Lower front cover of a round cleaning robot. It hides the brush drives, lets sensors look out and passes a collision on to a safety strip.

Datum: the floor under the axle's middle; x left, y rearward, z up.

- Safety strip: 333 mm radius about y = −14, 50° to each side, z 109 to 129. A light push must reach it.
- Lidar, 80 mm across, at y = −304. It needs 190° of view at z 140 to 160.
- Three ultrasonic pairs at z 241, straight ahead and 45° to each side; heads 19 mm across, 33 mm apart.
- M6 threads: (±78, −327, 186), facing 13° outward, and (±295, −124), z 199 and 244, facing straight ahead. Scoops 26 mm high, glued into the cover, carry the heads of the last four screws.
- Neighbours: hood from z 290; side panels beside it, down to z 281; wheel covers from y = −108; hinge 97 mm long, 16 mm thick, at y = −352, z 288, its lower leaf down to z 276 where it crosses the cover, and to z 246 behind it, from y = −319.
- Knocks, detergent; 300 a year.

A large curved skin at 300 a year calls for vacuum forming. ABS, 3 mm thick, takes knocks and still gives under a push. In the middle its inside lies about 5 mm ahead of the safety strip, and the lower edge at z 102 covers the strip. The force needed to press it must be tested. At the strip's ends, 50° to each side, a skirt on the plain outline would leave only 0.6 mm, which forming tolerance can use up: the cover would then hold the strip pressed and stop the robot. So the skirt below the slot swells out toward the sides, by 2.5 mm at the strip's ends, which leaves about 3 mm there.

The lidar's slot is routed 30 mm high, 554 mm wide below and 518 mm above. Its ends lie behind the lidar's centre, so the view is about 210°.

A band round the cover is sunk 7 mm. Each sensor pair has a flat-floored pocket there, with two 19 mm holes.

Two 20 mm holes in front take cups for the screws. At the sides the skin turns almost in line with the screws, so each of those four gets a notch that runs out sideways. A 103 mm notch in the upper edge clears the hinge.

CAD program (FreeCAD, mm):

```python
"""Front base."""

import FreeCAD as App
import Part
from FreeCAD import Vector
from math import cos, radians, sin, tan

NOSE = 1.047  # the front half of the body circle is drawn out by this factor
SHEET = 3  # wall of the formed covers
BELT_Z, HOOD_Z = 280, 289  # seams between the base and the side panels, and the hood
ARCH_Y = 109
SOFT = None  # a net line that is no crease: the skin flows past it


def polar(a, r, z):
    """The point on the body outline of radius r that lies a degrees round from the front before the nose is drawn out."""
    return Vector(r * sin(radians(a)), -r * cos(radians(a)) * NOSE, z)


BASE_R, BAND_Z, RIM_Z = 339, (222, 258), (262, 272)
SKIRT_Z = 102
SLOT_Z = (135, 165)


def base_rows(columns):
    levels = lambda sunk, foot: [(BASE_R, SKIRT_Z - 10), (BASE_R, foot), (BASE_R - sunk, max(foot + 10, BAND_Z[0] * (foot > 181))), (BASE_R - sunk, BAND_Z[1]),
                                 (BASE_R, RIM_Z[0]), (BASE_R - 1, RIM_Z[1]), (BASE_R - 13, HOOD_Z + 7)]
    return [list(row) for row in zip(*([(a, r, z) for r, z in levels(sunk, foot)] for a, sunk, foot in columns))]


BASE_BLENDS = [0, 3, 3, 2, 3.2, 3, 0]
SKIRT_OUT, SKIRT_LINE = 2.5, [(SKIRT_Z - 10, 61), (150, 52)]  # toward the sides the skirt stands out so far, clear of the safety strip's ends; height and angle of the net line along the slot's end
SKIRT_ROWS = [[(a, BASE_R + out, z) for a, out in [(0, 0), (20, 0), (38, SKIRT_OUT), (at - 3, SKIRT_OUT), (at, SKIRT_OUT), (at + 1, SKIRT_OUT), (at + 4, SKIRT_OUT), (68.6, 0.6), (70.2, 0), (79, 0)]] for z, at in SKIRT_LINE]
FRONT_BASE = dict(across=[SOFT, SOFT, SOFT, 8, 2.5, 2.5, 8, 3, 3.6, 0], along=[0, 6] + BASE_BLENDS[1:],
                  rows=SKIRT_ROWS + base_rows([(0, 7, 182), (20, 7, 183), (38, 7, 190), (50, 7, 201), (53, 7, 197), (54, 7, 191), (58, 7, 170), (68.6, 7, 175), (70.2, 0, 175), (79, 0, 175)])[1:])
FLOOR_Z = 214
FLOOR_T = 8
FLOOR_TOP = FLOOR_Z + FLOOR_T
LUG_RISE = 22
LUG_SHORT = 15
LUG_LONG = 28
CUP_D = 20
SCOOP_X, SCOOP_Y, SCOOP_Z, SCOOP_H, SCOOP_WALL = 295, -124, (FLOOR_TOP + LUG_RISE, FLOOR_Z - LUG_SHORT), 22, 2
SLOT_END = (277, 259)
SONAR_D, SONAR_PITCH, SONAR_Z, SONAR_SINK, BAND_R = 19, 33, 241, 4, 332
SONAR_A = [0, 46, -46]
HINGE_Z = 288
HINGE_L = 97

FRONT = App.Rotation(Vector(1, 0, 0), 90)  # x stays, y looks up and z looks to the front


def seat(a, r, z, facing):
    """A place on the outline whose z looks outward."""
    return App.Placement(polar(a, r, z), App.Rotation(Vector(0, 0, 1), facing) * FRONT)


FRONT_SEATS = [seat(s * 14, 337.2, FLOOR_Z - LUG_LONG, s * 13) for s in (1, -1)]
SCOOP_SEATS = [App.Placement(Vector(s * SCOOP_X, SCOOP_Y, z), FRONT * App.Rotation(Vector(0, 0, 1), turn))
               for s, turn in ((1, 0), (-1, 180)) for z in SCOOP_Z]
SONAR_FLOORS = [seat(a, BAND_R - SONAR_SINK, SONAR_Z, a * 0.97) for a in SONAR_A]
SONAR_SEATS = [p * App.Placement(Vector(s * SONAR_PITCH / 2, 0, 0), App.Rotation()) for p in SONAR_FLOORS for s in (1, -1)]


def blended(points, blends):
    """Ends and middles of the arcs and straights along a polygon whose corners are blended."""
    n = len(points)

    def leg(i, j):
        length = (points[j] - points[i]).Length
        if blends[i] is not SOFT:
            return min(blends[i], 0.45 * length) / length
        return 0.5 if blends[j] is SOFT else 1 - leg(j, i)

    out = [points[0]]
    for i in range(1, n):
        here = points[i]
        start = here + (points[i - 1] - here) * leg(i, i - 1)
        if blends[i - 1] is not SOFT and blends[i] is not SOFT:
            out += [(out[-1] + start) * 0.5, start]
        if i < n - 1:
            end = here + (points[i + 1] - here) * leg(i, i + 1)
            out += [(start + here * 2 + end) * 0.25, end]
    return out


def tangents(line):
    out = [Vector() for p in line]
    for k in range(0, len(line) - 1, 2):
        a, m, b = line[k:k + 3]
        for step, way in enumerate((m * 4 - a * 3 - b, b - a, b * 3 + a - m * 4)):
            out[k + step] = out[k + step] + way.normalize()
    return out


def skin(net, depth=0):
    """The net's surface, or the one that lies depth under it, as a grid of points."""
    rows = [[(-a, r, z) for a, r, z in row[:0:-1]] + row for row in net["rows"]]
    across = net["across"][:0:-1] + net["across"]
    rows = [blended([Vector(a * radians(BASE_R), r, z) for a, r, z in row], across) for row in rows]
    columns = [[polar(p.x / radians(BASE_R), p.y, p.z) for p in blended(column, net["along"])] for column in zip(*rows)]
    grid = [list(row) for row in zip(*columns)]
    ups = list(zip(*(tangents(column) for column in columns)))
    return [[p - u.cross(v).normalize() * depth for p, u, v in zip(row, tangents(row), up)] for row, up in zip(grid, ups)]


def poles(a, m, b):
    return [a, m * 2 - (a + b) * 0.5, b]


def patch(net):
    surface = Part.BezierSurface()
    surface.increase(2, 2)
    for i, row in enumerate(net):
        for j, p in enumerate(row):
            surface.setPole(i + 1, j + 1, p)
    return surface.toShape()


def patches(grid):
    return [patch([poles(*column) for column in zip(*(poles(*row[j:j + 3]) for row in grid[i:i + 3]))])
            for i in range(0, len(grid) - 1, 2) for j in range(0, len(grid[0]) - 1, 2)]


def border(grid):
    return grid[0] + [row[-1] for row in grid[1:]] + grid[-1][-2::-1] + [row[0] for row in grid[-2::-1]]


def band(one, other):
    return patches([one, [(p + q) * 0.5 for p, q in zip(one, other)], other])


def cap(ring):
    edges = []
    for k in range(0, len(ring) - 1, 2):
        curve = Part.BezierCurve()
        curve.setPoles(poles(*ring[k:k + 3]))
        edges.append(curve.toShape())
    return Part.Face(Part.Wire(edges))


def sewn(faces):
    shape = Part.makeCompound(faces)
    shape.sewShape()
    return Part.makeSolid(shape.Shells[0])


def mound(net, base_y, depth=0, flare=1.04):
    """The solid under a skin, down to the plane y = base_y."""
    grid = skin(net, depth)
    edge = border(grid)
    xs, zs = [p.x for p in edge], [p.z for p in edge]
    x, z = (min(xs) + max(xs)) / 2, (min(zs) + max(zs)) / 2
    foot = [Vector(x + (p.x - x) * flare, base_y, z + (p.z - z) * flare) for p in edge]
    return sewn(patches(grid) + band(edge, foot) + [cap(foot)])


def outline(points, radius=0):
    """A wire through the points; a third number in a point is that corner's own radius."""
    corners, bends = [Vector(p[0], p[1], 0) for p in points], []
    for k, (p, here) in enumerate(zip(points, corners)):
        back = (corners[k - 1] - here).normalize()
        on = (corners[(k + 1) % len(points)] - here).normalize()
        r, half = p[2] if len(p) > 2 else radius, back.getAngle(on) / 2
        if r and half < 1.56:
            reach = r / tan(half)
            bends.append((here + back * reach, here + (back + on).normalize() * (r * (1 / sin(half) - 1)), here + on * reach))
        else:
            bends.append((here,))
    edges = []
    for bend, following in zip(bends, bends[1:] + bends[:1]):
        if len(bend) > 1:
            edges.append(Part.Arc(*bend).toShape())
        edges.append(Part.LineSegment(bend[-1], following[0]).toShape())
    return Part.Wire(edges)


def prism(wire, place, start, end):
    solid = Part.Face(wire).extrude(Vector(0, 0, end - start))
    solid.translate(Vector(0, 0, start))
    return solid.transformed(place.toMatrix())


def drills(places, d, depth, ahead=0):
    """Drills for holes from ahead above each place down its z."""
    drill = Part.makeCylinder(d / 2, depth + ahead, Vector(0, 0, -depth))
    return [drill.transformed(p.toMatrix()) for p in places]


ROUTER_R = 9  # inside radius of a routed edge; slots and notches go down to 5.5
BASE_Y = -40


def sonar_pocket(depth):
    """The sunken field round a pair of ultrasonic sensors, with its floor on z = -depth."""
    grow, rise = depth * 0.35, depth * 0.5

    def rim(out, up, z):
        points = [(s * (x + out), y + k * v) for s, k, x, y, v in [(1, -1, 28, -11.5, out), (1, 1, 36, 11.5, up), (-1, 1, 36, 11.5, up), (-1, -1, 28, -11.5, out)]]
        return outline(points, 5 + out / 3).translated(Vector(0, 0, z))

    return Part.makeLoft([rim(grow, rise, -depth), rim(grow + 10, rise + 6, 8 - depth)], True, True)


def front_base_body(depth):
    pocket = sonar_pocket(depth)
    return mound(FRONT_BASE, BASE_Y, depth, 1.15).cut([pocket.transformed(p.toMatrix()) for p in SONAR_FLOORS])


def front_base_outline():
    half = [(BASE_R + 10, SKIRT_Z), (BASE_R + 10, BELT_Z), (238, BELT_Z, ROUTER_R), (211, HOOD_Z - 1, 0), (HINGE_L / 2 + 3, HOOD_Z - 1), (HINGE_L / 2 + 3, HINGE_Z - 13, 5.5)]
    return outline(half + [(-x, *rest) for x, *rest in half[::-1]])


def slot_outline():
    return outline([(s * SLOT_END[k], SLOT_Z[k], r) for s, k, r in [(1, 0, 5.5), (1, 1, 12), (-1, 1, 12), (-1, 0, 5.5)]])


def scoop_outline(grow):
    """A screw scoop seen from the front, about its screw; it is open toward +x."""
    h = SCOOP_H / 2 + grow
    return outline([(-h, -h, h - 0.5), (40, -h, 0), (40, h, 0), (-h, h, h - 0.5)])


# The cover ends square at the arch cover, which takes over the narrow wedge in front of the wheel
edge, slot, scoop = front_base_outline(), slot_outline(), scoop_outline(SCOOP_WALL + 0.1)
front = App.Placement(Vector(), FRONT)
cover = front_base_body(0).cut(front_base_body(SHEET))
cover = cover.common(prism(edge, front, ARCH_Y + 1, 400))
cover = cover.cut(prism(slot, front, 150, 400))
cover = cover.cut([prism(scoop, p, 0, 100) for p in SCOOP_SEATS])
cover = cover.cut(drills(FRONT_SEATS, CUP_D, 8, 5))
cover = cover.cut(drills(SONAR_SEATS, SONAR_D, 8, 2))

result = cover
Part.show(result)
```
